Fixtures of up to 5 t stand on our cart's deck, located by four cones. The deck plate is only 8 mm thick, and needs backing under each cone.

Work from the deck's centre line and the plate's underside. Two lengthwise ribs hang under the plate; their facing sides are 235 and 697 mm out. The cone stands 510 mm out and is held by an M10 screw from below. The fixture's foot sits round the cone and can press down with 19 kN.

Other gear comes close underneath, so keep everything, screw head included, within 40 mm of the plate. Left and right use the same piece. Quantity: 80 a year.

The plate would dish under 19 kN, so the backing has to carry the load across to both ribs. A flat bar does that, and needs only a saw and a drill. It is S355, 462 mm long, to fit between the ribs, 100 mm wide and 20 mm thick.

Were its ends free to turn, 19 kN at 275 and 187 mm from them would give 2.1 kN m. Welded to the 8 mm plate it works as 28 mm of steel; less the screw hole, that is 11.6 cm³ and about 180 N/mm².

The 11 mm hole stands 44 mm off the middle, under the cone. It is drilled after welding, so the cones' spacing doesn't depend on how the bar was set. Turned end for end, the same bar serves the other side. With the screw head it hangs about 26 mm down.

The part in FreeCAD (millimetres):

```python
"""Cone doubler. The origin is the bar's middle, 466 mm out from the deck's centre line and 10 mm below the plate; x points outward, z up."""

import FreeCAD as App
import Part
from FreeCAD import Vector

WIDTH = 1500
RIM_T = 3
CONE_X = 510
DOUBLER_W, DOUBLER_T = 100, 20  # from rib to rib under each cone
MAIN_RIB_X = 185
MAIN_RIB_W = 100
EDGE_RIB_W = 50
RING_INSET = RIM_T + EDGE_RIB_W / 2
EDGE_RIB_X = WIDTH / 2 - RING_INSET
OUTER_RIB_L = EDGE_RIB_X - EDGE_RIB_W / 2 - MAIN_RIB_X - MAIN_RIB_W / 2
OUTER_RIB_X = MAIN_RIB_X + (MAIN_RIB_W + OUTER_RIB_L) / 2
CLEAR = {3: 3.4, 4: 4.5, 5: 5.5, 6: 6.6, 8: 9, 10: 11, 12: 13.5, 16: 17.5, 20: 22}
CONE_SPOT = (CONE_X - OUTER_RIB_X, 0)

bar = Part.makeBox(OUTER_RIB_L, DOUBLER_W, DOUBLER_T, Vector(-OUTER_RIB_L / 2, -DOUBLER_W / 2, -DOUBLER_T / 2))
hole = Part.makeCylinder(CLEAR[10] / 2, 2 * DOUBLER_T, Vector(*CONE_SPOT, -DOUBLER_T))

result = bar.cut(hole)
Part.show(result)
```
